When the palletizer's lift reaches the bottom of its travel, its beam lands on two rubber buffers. Design the post that holds one buffer up.

Datum is the top face of a steel bar, 50 mm wide and 640 long, on which the posts stand 210 mm either side of its middle. Each post carries a 10 mm cap plate, whose underside must be 115 mm above the datum. The buffer's M8 stud passes through the cap and sticks out 10 mm below it, on the post's centre line.

If the drive pushes down at its torque limit on top of the lift's weight, each post takes 20 kN, straight down. Bar, post and cap become one permanent unit. We need 40 a year.

A solid block would need drilling for the stud, so I use rectangular tube, which is open in the middle already. S235 tube, 40 x 80 with a 4 mm wall, is sawn square to 115 mm, and nothing else is done to it.

The 40 mm side lies across the 50 mm bar and leaves 5 mm on each side for a weld. The 80 mm side runs along the bar, where there is room, and steadies the post that way.

The section has about 855 mm² of steel, so 20 kN gives 23 MPa, a tenth of the yield strength. A thinner wall would carry the load too, but 4 mm welds easily to the thick bar and cap.

CAD program (FreeCAD, mm):

```python
"""Buffer post."""

import FreeCAD as App
import Part
from FreeCAD import Vector

TUBE_WALL = 4
BUFFER_POST = (40, 80, 115)


def rounded_box(w, h, length, corner):
    """A box standing on z = 0, centred on the z axis, with rounded upright edges."""
    box = Part.makeBox(w, h, length, Vector(-w / 2, -h / 2, 0))
    upright = [e for e in box.Edges if abs(e.Vertexes[0].Z - e.Vertexes[1].Z) > length / 2]
    return box.makeFillet(corner, upright)


def tube(size, wall):
    """An upright hollow section, standing on z = 0, with the corners of EN 10219."""
    corner = 2 * wall
    w, h, length = size
    outer = rounded_box(w, h, length, corner)
    inner = rounded_box(w - 2 * wall, h - 2 * wall, length, corner - wall)
    return outer.cut(inner)


def make_buffer_post():
    return tube(BUFFER_POST, TUBE_WALL)


result = make_buffer_post()
Part.show(result)
```
